At each end of a plastic sleeve in a pool cleaner's chassis, a bearing must carry the 10 mm drive shaft, which is moulded in glass-filled PBT. The sleeve has a 16.0 mm seat at each end, with a keyway 2.2 mm wide and 1.4 mm deep; beyond each end face there is 1.7 mm before a rotating shoulder or gear hub. The shaft turns at up to 155 rpm, and its overhung pinion loads the outer bearing with about 95 N at stall. Sandy, chlorinated water reaches everything and there is no grease. The bearing must neither turn in its seat nor pinch the shaft. Make it one design for both ends, 60,000 a year.

A flanged acetal bush answers both the radial load and the rubbing shoulders. It is 8 mm long in the seat, so stall gives about 95/(10 × 8) = 1.2 MPa on the bore.

The outside is 16.08 mm for a light press. That squeeze closes the bore, so the bore is moulded at 10.2 mm: even if all 0.08 mm came through, 0.12 mm of running play would remain. It opens slightly toward the flange, which lets the mould core draw.

A press fit in plastic relaxes with time. A key 2 mm wide and 1.2 mm high therefore stops rotation, whatever grip is left. It ends 1.5 mm short of the bush's tip, so the round end enters the seat first.

The flange is 20 mm across and 1.5 mm thick. It sets the depth of the press and leaves 0.2 mm to the rotating face. The mould parts under it.

The part in CadQuery (millimetres):

```python
"""Shaft bearing. Pressed in, with a key that keeps it from turning; its bore keeps a running play as it closes in the chassis."""

import math
import cadquery as cq

DRAFT = 0.6                     # degrees
PLAY = 0.2                      # between moulded faces that run
RIGHT_D = 10
BUSH_D = 16
BUSH_GRIP = 0.08
BUSH_L = 8
BUSH_FLANGE = (20, 1.5)
BUSH_KEY = (2, 1.2)

bore, r, (flange, t) = (RIGHT_D + PLAY) / 2, (BUSH_D + BUSH_GRIP) / 2, BUSH_FLANGE

bush = (
    cq.Workplane("XZ")
    .polyline([
        (bore + 0.4, -t),
        (flange / 2 - 0.1, -t),
        (flange / 2, 0),
        (r, 0),
        (r, BUSH_L - 0.5),
        (r - 0.4, BUSH_L),
        (bore + 0.3, BUSH_L),
        (bore, BUSH_L - 0.3),
        (bore + math.tan(math.radians(DRAFT)) * (BUSH_L + t), 0.4 - t),
    ])
    .close()
    .revolve(360, (0, 0), (0, 1))
)

# The key stands on the flange and runs 1 mm into the barrel
x0, x1 = -BUSH_D / 2 - BUSH_KEY[1], 1 - r
key = (
    cq.Workplane("XY")
    .center((x0 + x1) / 2, 0)
    .rect(x1 - x0, BUSH_KEY[0])
    .extrude(BUSH_L - 1.5, taper=DRAFT)
)

result = bush.union(key)
```
